Under the middle of a two-seat hall bench, the load of the central upright has to reach the ground. This part carries it, hidden inside the base frame. Distances are from the bench's rear edge, heights from the ground.

1. It fits between the frame's rear member, whose inner face is at 18 mm, and its front member, at 435 mm.
2. Both members offer a 34 mm cam bolt at 53.5 mm high and an 8 mm dowel hole at 21.5 mm.
3. The bench floor's underside is at 70 mm. The upright above it is 18 mm thick and on the same centreline.
4. The load is 1,500 N, of which 800 N may fall near the front.
5. The bench stands on glides 5 mm high and 16 mm across, with 5 mm stems.
6. The ground may be damp.

Make 20,000 a year.

The support is a plain board of 18 mm MDF, 417 × 65 mm, directly in line with the upright, so the load passes straight down. It is sawn, bored and varnished.

Three 5 mm pilots in the lower edge take glides, one in the middle and one 32 mm from each end. The front one may see 800 N. Its rim bears on about 181 mm² of board, which gives 4.4 MPa.

Each end has an 8 mm bore for the cam bolt and a dowel hole 19 mm deep below it. The two 15 mm cam bores lie 34 mm from the ends and open on the same face, so both joints are locked from one side. They are 14 mm deep and leave 4 mm. The end glides sit far enough in for their pilots to miss the dowels.

The model, in FreeCAD:

```python
"""Centre support, drawn lying on its side about its own middle: x runs to the rear, y up.

In the bench that middle is 226.5 mm from the rear edge and 37.5 mm above the ground.
"""

import FreeCAD as App
import Part
from FreeCAD import Vector

BOARD = 18
BENCH_DEPTH = 440
PLINTH_H = 65
PLINTH_OUT = 13
END_DEPTH = BENCH_DEPTH - BOARD
SIDE_PLINTH_L = END_DEPTH + PLINTH_OUT
SUPPORT_L = SIDE_PLINTH_L - BOARD
CAM_D = 15
CAM_H = 13.5
CAM_REACH = 34
PIN_PILOT = 5
DOWEL_D = 8
FACE_DEPTH = 12
EDGE_DEPTH = 19
GRID = 32
TIP_ROOM = 0.5
CAM_DEPTH = CAM_H + TIP_ROOM
HANDS = -1, 1

length = SUPPORT_L
width = PLINTH_H
thickness = BOARD

cam_x = length / 2 - CAM_REACH
glide_x = length / 2 - GRID

# cam housings, both bored from the side face at -z
cams = [
    Part.makeCylinder(CAM_D / 2, CAM_DEPTH, Vector(h * cam_x, GRID / 2, -thickness / 2))
    for h in HANDS
]

# pilots for the glides, in the bottom edge
glides = [
    Part.makeCylinder(PIN_PILOT / 2, FACE_DEPTH, Vector(x, -width / 2, 0), Vector(0, 1, 0))
    for x in (-glide_x, 0, glide_x)
]

board = Part.makeBox(length, width, thickness, Vector(-length / 2, -width / 2, -thickness / 2))
for hole in cams + glides:
    board = board.cut(hole)

# cam pins and dowels, in both ends
for h in HANDS:
    inward = Vector(-h, 0, 0)
    pin = Part.makeCylinder(DOWEL_D / 2, CAM_REACH, Vector(h * length / 2, GRID / 2, 0), inward)
    dowel = Part.makeCylinder(DOWEL_D / 2, EDGE_DEPTH, Vector(h * length / 2, -GRID / 2, 0), inward)
    board = board.cut(pin).cut(dowel)

result = board
Part.show(result)
```
